Two shaft ends face each other on a camera's tilt axis, up to 0.8 mm out of line. We need the piece between them that passes the turning on without any play, since play shows as a jump in the picture.

Each shaft is 8 mm across and ends in a stainless steel tongue right across it, 2.5 mm thick and 2.5 long, with a 0.4 mm lead-in. The tongues stand at 90° to each other. From the root of one to the root of the other is 7.0 mm. The piece works in a 14 mm round opening, with no lubrication. Torque is 0.33 N m in use and 1 N m if the drive stalls. It is held only by the two shafts and must come apart when they are drawn away. The yearly need is 50.

Two crossed tongues out of line call for an Oldham disc: a slot in each face, at right angles, so that each tongue can slide. Acetal slides dry on steel and yields a little. That allows slots of 2.46 mm for 2.5 mm tongues. They grip by 0.04 mm, so there is no play to take up.

The disc is 6.4 mm long, which leaves 0.3 mm to each shaft. Slots 2.5 mm deep leave a web of 1.4 mm between them. At 12 mm diameter it has 1 mm all round in the 14 mm opening, more than the 0.8 mm of offset.

A tongue's flanks are 7.6 mm long on the round shaft, and bear on about 1.8 mm of depth. At 0.33 N m this gives some 19 MPa at the tongue's ends, and at 1 N m 58 MPa, which acetal bears for a short stall but not for long.

It is turned and slotted on the bar's end, parted off, and slotted across last.

CAD program (FreeCAD, mm):

```python
"""Coupler. One shaft's tongue slides along x in the slot at z = 0, the other's along y in the slot at the top."""

import FreeCAD as App
import Part
from FreeCAD import Vector

PRESS = 0.02
TONGUE_T = 2.5
TONGUE_L = 2.5
COUPLER_D = 12
COUPLER_WEB = 1.4
COUPLER_SLOT = TONGUE_T - 2 * PRESS
COUPLER_L = 2 * TONGUE_L + COUPLER_WEB


def turned(profile):
    """A body of revolution about z through corners (radius, z)."""
    # The seam lies at +y, where the top slot opens.
    points = [Vector(0, r, z) for r, z in profile]
    face = Part.Face(Part.makePolygon(points + points[:1]))
    return face.revolve(Vector(0, 0, 0), Vector(0, 0, 1), 360)


COUPLER = [(0, COUPLER_L), (COUPLER_D / 2 - 0.3, COUPLER_L), (COUPLER_D / 2, COUPLER_L - 0.3), (COUPLER_D / 2, 0), (0, 0)]

bottom_slot = Part.makeBox(2 * COUPLER_D, COUPLER_SLOT, TONGUE_L, Vector(-COUPLER_D, -COUPLER_SLOT / 2, 0))
top_slot = Part.makeBox(COUPLER_SLOT, 2 * COUPLER_D, TONGUE_L, Vector(-COUPLER_SLOT / 2, -COUPLER_D, COUPLER_L - TONGUE_L))
coupler = turned(COUPLER).cut(bottom_slot).cut(top_slot).removeSplitter()

result = coupler
Part.show(result)
```
